A small pawl in a hand tool must be kept against its ratchet gear by a spring on its own pivot. The pawl has a hub 9.5 mm across that stands out 5.25 mm beside its 6 mm wide body. Taking the pivot axis as datum, a fixed wall stands 6.8 mm ahead of it and reaches more than 10 mm up; the pawl's front edge, which has to be pushed rearward, is about 2.1 mm ahead at a height of 10.6 mm. The torque should be at least 70 N mm at rest. The pawl is given as it lies on a tooth's back; from there it can swing about 12 degrees toward the wall, and 10 the other way, to the bottom of a tooth. It works oiled in dust, and 4,000 tools a year need one each.

The hub invites a torsion coil, with one leg on the wall and one on the pawl. Music wire of 1 mm on a mean diameter of 11.2 mm leaves 0.35 mm round the hub, and 942 degrees of winding at 1.1 mm pitch make it 3.9 mm long, within the hub's 5.25 mm.

The first leg is straight, 10.5 mm long, and lies on the wall. The other runs out 8 mm and then bends square, along the axis, to hook over the pawl's front edge. The coil is left-hand, so it advances from the wall's leg toward the pawl, and each click winds it tighter.

Wound up by 50 degrees as it sits, it gives about 90 N mm, or 32 x 90/π = 920 MPa in the wire. With the pawl fully lifted, 12 degrees on, that rises to about 1,140 MPa, which music wire this thin stands. At the bottom of a tooth, 10 degrees back, 90 x 40/50 = 72 N mm remain. The legs are bent 50 degrees further than they sit, and the spring is stress relieved.

CAD program (FreeCAD, mm):

```python
"""Left pawl spring, drawn wound up as it sits.

z is the pivot axis. The wall is toward +x, the pawl toward -z, and -y points up, leaning 4 degrees toward the wall.
"""

import FreeCAD as App
import Part
from FreeCAD import Vector
from math import cos, radians, sin

PAWL_SPRING = (1, 5.6, 1.1, 942, 10.5, 3)
HOOK_R = 1.5
HOOK_LEG = 8


def polar(r, angle, z=0):
    return Vector(r * cos(radians(angle)), r * sin(radians(angle)), z)


def tangent_arc(start, ahead, end):
    """The arc that leaves start along the unit vector ahead and runs to end, and its direction there."""
    chord = end - start
    length = chord.Length
    along = chord * (1 / length)
    lean = ahead.dot(along)
    middle = start + (ahead + along) * (length / (2 * (1 + lean)))
    return Part.Arc(start, middle, end).toShape(), along * (2 * lean) - ahead


def spring_path(sizes, bend):
    """A right-hand coil about z, entered along +y at (radius, 0, 0), then one bend (feed before it, angle, radius, along the axis) and the last leg."""
    _, radius, pitch, wound, first, last = sizes
    feed, angle, knee, axial = bend
    toward = Vector(0, 0, 1) if axial else polar(1, wound)
    end = Vector(radius, 0, 0)
    ahead = Vector(0, 1, 0)
    edges = [Part.LineSegment(Vector(radius, -first, 0), end).toShape()]
    for a in (wound * k / 16 for k in range(1, 17)):
        start, end = end, polar(radius, a, pitch * a / 360)
        run, ahead = tangent_arc(start, ahead, end)
        edges.append(run)
    if feed:
        start, end = end, end + ahead * feed
        edges.append(Part.LineSegment(start, end).toShape())
    start = end
    end = start + (ahead * sin(radians(angle)) + toward * (1 - cos(radians(angle)))) * knee
    run, ahead = tangent_arc(start, ahead, end)
    edges.append(run)
    edges.append(Part.LineSegment(end, end + ahead * last).toShape())
    return Part.Wire(edges)


def wound_spring(sizes, bend):
    wire, radius, _, _, first, _ = sizes
    section = Part.Circle(Vector(radius, -first, 0), Vector(0, 1, 0), wire / 2)
    profile = Part.Wire([section.toShape()])
    return spring_path(sizes, bend).makePipeShell([profile], True, False)


HOOK_BEND = (HOOK_LEG, 90, HOOK_R, True)


def make_pawl_spring():
    return wound_spring(PAWL_SPRING, HOOK_BEND)


result = make_pawl_spring().mirror(Vector(0, 0, 0), Vector(0, 0, 1))
Part.show(result)
```
